The only control on a pocket drone sits underneath: a button that works a small switch on the board above it, and stops the fans in an emergency. It has to be found by touch, yet not be pressed by a flat table top.

Datum: the ring-shaped seat on which the button rests, z up.

- Below the seat: a hole 2.6 mm across, 1.7 mm long, to the case's underside. Its last 0.3 mm flares to 3.2 mm.
- Above the seat: a guide bore of 3.4 mm, up to z = 0.9.
- Switch: plunger tip at z = 0.8, travel 0.15 mm, 3.3 N to trip.
- The switch must trip before the button is flush with the underside. The case stands on feet 0.3 mm high, and the button may not stand out further.
- It drops in from above and must not fall through.

Quantity: 20,000 a year.

With a travel of 0.15 mm, the button's length decides whether the switch works, so it is moulded in one piece, in polycarbonate.

The flange is 3.2 mm across and 0.75 mm thick. It rests on the seat, cannot pass the 2.6 mm hole, and leaves 0.05 mm to the plunger, so the switch is never held half pressed. The stroke is 0.05 + 0.15 = 0.2 mm.

The stem is 2.4 mm across for 1.6 mm, then 2 mm to its end at 2 mm. That stands 0.3 mm out of the case at rest, level with the feet, and still 0.1 mm when the switch trips. The thinner tip leaves room in the flare for the fingertip, and its edge is rounded by 0.2 mm.

One side of the flange is cut flat, 1.25 mm from the axis. The gate lies there, 0.45 mm from the guide bore, so its stub cannot rub.

The part in FreeCAD (millimetres):

```python
"""Power button. Its origin lies in the face of the flange that rests on the seat."""

import FreeCAD as App
import Part
from FreeCAD import Vector

LIFT = 0.3
SKIN = 0.7
FIT = 0.1
DECK = 3.1
DISH_WALL = 1
BUTTON_D = 2.4
BUTTON_TIP_D = 2
BUTTON_FLANGE_D = 3.2
BUTTON_FLAT = 1.25                      # from the axis to a flat on the flange, which keeps the gate's vestige off the guide bore
BUTTON_PLAY = 0.05
SWITCH_H = 0.6

stem = SKIN + DISH_WALL
flange = Part.makeCylinder(BUTTON_FLANGE_D / 2, DECK - SWITCH_H - BUTTON_PLAY - stem)
flange = flange.cut(Part.makeBox(BUTTON_FLANGE_D, 2 * BUTTON_FLANGE_D, 2 * DECK,
                                 Vector(BUTTON_FLAT, -BUTTON_FLANGE_D, -DECK)))
guide = Part.makeCylinder(BUTTON_D / 2, stem - FIT, Vector(0, 0, -(stem - FIT)))
tip = Part.makeCylinder(BUTTON_TIP_D / 2, stem + LIFT, Vector(0, 0, -(stem + LIFT)))
p = flange.multiFuse([guide, tip]).removeSplitter()
p = p.makeFillet(0.2, [e for e in p.Edges if abs(e.CenterOfMass.z + stem + LIFT) < 1e-4])

result = p
Part.show(result)
```
